A small pin lets the user set a handcuff's double lock from outside, with the 1.8 mm peg on the key.

It slides in a 3 mm round channel through the side wall of the lock case. The wall is 5.8 mm thick along the channel's axis, measured from its inner face, our datum. Inside, the end of the lock bar waits 1.2 mm from that face, and the pin must push it 3 mm further in. The room inside is 4.4 mm wide, centred on the channel.

The pin has no spring. It must never fall out, and at rest it shouldn't stand proud on the channel's axis, where a belt or table edge could press it. The returning bar pushes it back. Expect up to 20 N, rain and sweat. Yearly need: 100,000.

Since nothing pulls the pin back, a head on its inner end keeps it captive. The head is 3.9 mm across, so it can't enter the 3 mm channel, and it still clears the walls of the 4.4 mm room by 0.25 mm a side. At 1 mm thick it leaves 0.2 mm to the bar, so the bar isn't held off its rest position.

The shank is 2.6 mm in diameter, loose enough to slide with dirt in the channel, and wider than the key's peg. It is 5.8 mm long, which brings its end level with the case on the axis. Both ends are rounded to 0.3 mm.

A headed pin of this size is natural cold-heading work: C10C wire, no cutting, then nickel plate against sweat. At 20 N strength isn't in question.

The part in CadQuery (millimetres):

```python
"""Push pin. Sets the double lock; its head, inside the lock, keeps it captive."""

import cadquery as cq

PIN_EDGE = 0.3
PUSH_D = 2.6
PUSH_L, PUSH_HEAD_D, PUSH_HEAD_H = 5.8, 3.9, 1

head = cq.Workplane("XY").circle(PUSH_HEAD_D / 2).extrude(-PUSH_HEAD_H)

result = (
    cq.Workplane("XY")
    .circle(PUSH_D / 2)
    .extrude(PUSH_L)
    .union(head)
    .edges("<Z or >Z")
    .fillet(PIN_EDGE)
)
```
